Three idlers guide the flat belt that spins the rotor in our balancing machine. Please design the wheel; 360 a year.

It runs on a fixed, overhung axle. Datum is the axle's shoulder, outward positive. Two 6002 ball bearings (15 x 32 x 9) sit at 0 to 9 and 24 to 33 mm, with a spacer between their inner rings. An 18 mm washer and an M6 screw clamp these from the free end and reach out to 41.3 mm; they go on after the wheel. A 32 mm collar on the axle begins 6 mm behind the datum.

The belt is 30 wide and 2 thick, and its middle runs at 24 mm. It must not wander towards the plate behind. It moves at up to 19 m/s and loads the wheel with 400 N. A pedestal may come as near as 58 mm in front.

Any runout shakes the belt and disturbs the measurement.

Runout decides how this wheel is made. It is turned from C45: first the rim, then both bearing seats in one cut, held in soft jaws on that rim. The seats are 31.99 mm, so the outer rings are a press fit.

The tread is 64 mm across, which leaves 16 mm of steel round the bearings. At 19 m/s the wheel turns at about 5500 rpm. The body runs from -4 to +42 mm, 2 clear of the axle's collar and 16 clear of the pedestal. The belt's middle falls between the bearings, so the outer one takes about 325 of the 400 N and the inner one 75.

The outer bearing rests against a shoulder, and a circlip groove behind the inner one holds the wheel on. Beyond the shoulder a 20 mm opening lets the axle's washer and screw pass in.

A flange 70 mm across on the plate's side stands 3 above the tread, more than the belt's thickness, and stops it wandering. The surface is blackened.

The part in build123d (millimetres):

```python
"""Idler. The bearings lie between a shoulder and a circlip. z runs outward from the wheel's end on the plate's side; the axle's shoulder, the brief's datum, is at z = 4"""

import math
from build123d import *

RIGHT = (1, 0, 0)
BACK = (0, 1, 0)
UP = (0, 0, 1)
CUT = Mode.SUBTRACT
LEAD_IN = 0.5
BEARING_W = 9
BEARING_SEAT = 31.99
CLIP_GROOVE_D = 33.7
CLIP_GROOVE_W = 1.3
IDLER_D = 64
IDLER_L = 46
IDLER_RECESS = 4
IDLER_SPACER = 15
IDLER_SEAT = IDLER_RECESS + 2 * BEARING_W + IDLER_SPACER


def at(point, z=UP, x=None):
    """A place whose z axis points along z."""
    return Location(Plane(origin=point, z_dir=z, x_dir=x or (BACK if abs(z[0]) > 0.5 else RIGHT)))


def outline(points, plane):
    """A sketch through the points; a third number is that corner's radius."""
    with BuildSketch(plane) as sketch:
        Polygon(*[p[:2] for p in points], align=None)
        for radius in sorted({p[2] for p in points if len(p) > 2}):
            fillet([v for v in sketch.vertices() if any(p[2:] == (radius,) and math.dist(p[:2], (v.X, v.Y)) < 1e-4 for p in points)], radius)
    return sketch.sketch


def turned(points, mode=Mode.ADD):
    """Revolves (radius, z) points about z."""
    revolve(outline(points, Plane.XZ), Axis.Z, mode=mode)


def rounds(d, points, way, length, mode=Mode.ADD):
    with Locations(*[at(p, way) for p in points]):
        Cylinder(d / 2, length, align=(Align.CENTER, Align.CENTER, Align.MIN), mode=mode)


def disc(d, z0, z1, mode=Mode.ADD):
    rounds(d, [(0, 0, z0)], UP, z1 - z0, mode)


r, seat, groove = IDLER_D / 2, BEARING_SEAT / 2, IDLER_RECESS - CLIP_GROOVE_W
with BuildPart() as idler:
    turned([(seat + LEAD_IN, 0), (r + 3, 0, 0.5), (r + 3, 3), (r, 5), (r, IDLER_L - 1), (r - 1, IDLER_L), (10, IDLER_L), (10, IDLER_SEAT + 3), (seat - 2, IDLER_SEAT + 3), (seat - 2, IDLER_SEAT),
            (seat, IDLER_SEAT), (seat, LEAD_IN)])
    disc(CLIP_GROOVE_D, groove, IDLER_RECESS, CUT)

result = idler.part
```
